An air cylinder needs soft stops at both ends of its stroke, four in each unit and 12,000 a year. Each sits in a metal recess 17 mm wide and 2.5 mm deep, which widens to 18 mm over its last 1 mm. It has to stay in there without glue. In two of the four places a 10 mm rod passes through the middle. The opposing metal face must be stopped in the last 2 mm before the recess's rim, when it brings 0.1 J and is still pushed by 314 N of air. When the stroke starts again, air has to get in behind the contact face at once. Our moulds can't have sliding cores.

The recess's wider floor calls for something that snaps in, and the blow for something elastic. Polyurethane of 92 Shore A does both, and 12,000 a year justify a mould.

The ring is 17 mm outside, 10.4 mm inside to clear the rod, and 4.5 mm high, so 2 mm stands proud. I estimate 1100 N/mm, to be tested. It then gives 0.8 mm: 0.1 J + 314 N × 0.8 mm = 0.35 J, which equals ½ × 1100 × 0.8². That leaves 1.2 mm before metal meets.

A 17.8 mm bead, 0.9 mm high, holds it in the undercut. The mould parts at the bead's shoulder, so no sliding core is needed, and the gate is on the bead's rim. Four round notches, 0.8 mm deep, cross the contact face and let air through to the middle.

The part in CadQuery (millimetres):

```python
"""Cushion ring."""

import cadquery as cq

EDGE = 0.3  # broken edges and lead-ins
CUSHION_OD, CUSHION_ID, CUSHION_H = 17, 10.4, 4.5
BEAD_D, BEAD_H = 17.8, 0.9
NOTCH_COUNT, NOTCH_R, NOTCH_DEPTH = 4, 1, 0.8

cushion = (
    cq.Workplane("XZ")
    .polyline([
        (CUSHION_ID / 2, 0),
        (CUSHION_OD / 2, 0),
        (CUSHION_OD / 2, BEAD_H - CUSHION_H),
        (BEAD_D / 2, BEAD_H - CUSHION_H),
        (BEAD_D / 2, EDGE - CUSHION_H),
        (BEAD_D / 2 - EDGE, -CUSHION_H),
        (CUSHION_ID / 2, -CUSHION_H),
    ])
    .close()
    .revolve(360, (0, 0, 0), (0, 1, 0))
)

# air reaches the middle of the piston through these
notch = (
    cq.Workplane("YZ")
    .center(0, NOTCH_R - NOTCH_DEPTH)
    .circle(NOTCH_R)
    .extrude(CUSHION_OD)
)
for i in range(NOTCH_COUNT):
    cushion = cushion.cut(notch.rotate((0, 0, 0), (0, 0, 1), i * 360 / NOTCH_COUNT))

result = cushion
```
